Design the arm, 240 a year, that turns a four-tine grapple jaw; two of them stand side by side and a push link drives them. From the pivot, where a 180 mm hub passes through, a 168 mm cross tube lies 250 mm out along the tines (0°), and the link's 80 mm pin 205 mm out at 188°. The link takes up the space to 69 mm from the jaw's mid-plane and the nearest tines begin at 120 mm; if the jaw alone takes the drive, each arm sees 515 kN at the pin and about 88 kN m of bending at the pivot.

The arm is a beam with its greatest bending where the hub's hole takes most out of it. I make it deepest there: 270 mm, in 40 mm S355, cut by plasma. The hub is welded in through 15 mm bevels from both faces, so it carries bending too and only its 115 mm bore is missing. That leaves 58.7 × 10⁶ mm⁴, and 88 kN m gives about 220 MPa at the edge.

From the hub the outline narrows by straight tangents to a ring of 110 mm radius round the tube and a lobe of 78 mm radius round the pin. The lobe sees 515,000 / (2 × 38 × 40) = 169 MPa.

A 40 mm plate in the 51 mm of room leaves 11 mm to the tines, too little for a heavy fillet. So the tube's hole has the same double bevels, and is welded before the tines go on. Both holes are 1.6 mm oversize for torch cutting. The link pin's hole needs a closer fit than plasma gives: it is cut to 74 mm, and bored to the 80 mm drawn through both arms in line once they are welded.

CAD program (build123d, mm):

```python
"""Wide jaw arm."""

import math
from build123d import *

def polar(length, angle, start=(0, 0)):
    return (start[0] + length * math.cos(math.radians(angle)), start[1] + length * math.sin(math.radians(angle)))


def bearing(a, b):
    return math.degrees(math.atan2(b[1] - a[1], b[0] - a[0]))


def tangent(a, b):
    """Heading and ends of the straight from circle a to circle b, each (x, y, r), anticlockwise round a plate; r < 0 is hollow."""
    heading = bearing(a, b) - math.degrees(math.asin((b[2] - a[2]) / math.dist(a[:2], b[:2])))
    return heading, polar(a[2], heading - 90, a), polar(b[2], heading - 90, b)


def outline(*steps):
    """A face through points; a pair of points is an arc through the first to the second."""
    with BuildSketch() as shape:
        with BuildLine():
            here = steps[0]
            for step in (*steps[1:], steps[0]):
                arc = isinstance(step[0], tuple)
                end = step[1] if arc else step
                if arc:
                    ThreePointArc(here, *step)
                elif math.dist(here, end) > 1e-6:
                    Line(here, end)
                here = end
        make_face()
    face = shape.face()
    return face if face.normal_at().Z > 0 else -face


def belt(circles):
    """The face inside a belt round circles (x, y, r); r = 0 is a sharp corner."""
    runs = [tangent(a, b) for a, b in zip(circles, [*circles[1:], circles[0]])]
    steps = [runs[-1][2]]
    for circle, before, after in zip(circles, [runs[-1], *runs], runs):
        turn = (after[0] - before[0]) % 360 - 360 * (circle[2] < 0)
        if circle[2]:
            steps.append((polar(circle[2], before[0] + turn / 2 - 90, circle), after[1]))
        steps.append(after[2])
    return outline(*steps)


FIT_UP = 0.1  # root gap of welds
BORE_D = 80
TUBE_AT = 250
TUBE_D = 168
HUB_D = 180
ARM_T = 40
ARM_RING_R = 110
LOBE_R = 78
ARM_HOLE_PLAY = 1.6  # hub and tube lie against one side of their torch-cut holes
ARM_HOLE_Y, HUB_HOLE_D, HUB_BEVEL = ARM_HOLE_PLAY / 2 - FIT_UP, HUB_D + ARM_HOLE_PLAY, 15  # the hub is welded in through bevels from both faces, and bears the arm's bending with it
TUBE_HOLE_D = TUBE_D + ARM_HOLE_PLAY
WIDE_BEVELS = [HUB_HOLE_D, TUBE_HOLE_D]
LINK_LEVER = 205
WIDE_LINK_ANGLE = 188
WIDE_LINK_EYE = polar(LINK_LEVER, WIDE_LINK_ANGLE)
WIDE_ARM_BELLY = (0, 15, 135)
WIDE_ARM = [(TUBE_AT, 0, ARM_RING_R), WIDE_ARM_BELLY, (*WIDE_LINK_EYE, LOBE_R), WIDE_ARM_BELLY]  # deepest round the hub
shape = WIDE_ARM
eyes = [WIDE_LINK_EYE]
bevelled = WIDE_BEVELS

with BuildPart() as arm:
    with BuildSketch():
        add(belt(shape))
        for x, diameter in ((0, HUB_HOLE_D), (TUBE_AT, TUBE_HOLE_D)):
            with Locations((x, ARM_HOLE_Y)):
                Circle(diameter / 2, mode=Mode.SUBTRACT)
        with Locations(*eyes):
            Circle(BORE_D / 2, mode=Mode.SUBTRACT)
    extrude(amount=ARM_T)
    chamfer(arm.edges().filter_by(GeomType.CIRCLE).filter_by(lambda e: 2 * e.radius in bevelled), HUB_BEVEL)

result = arm.part
```
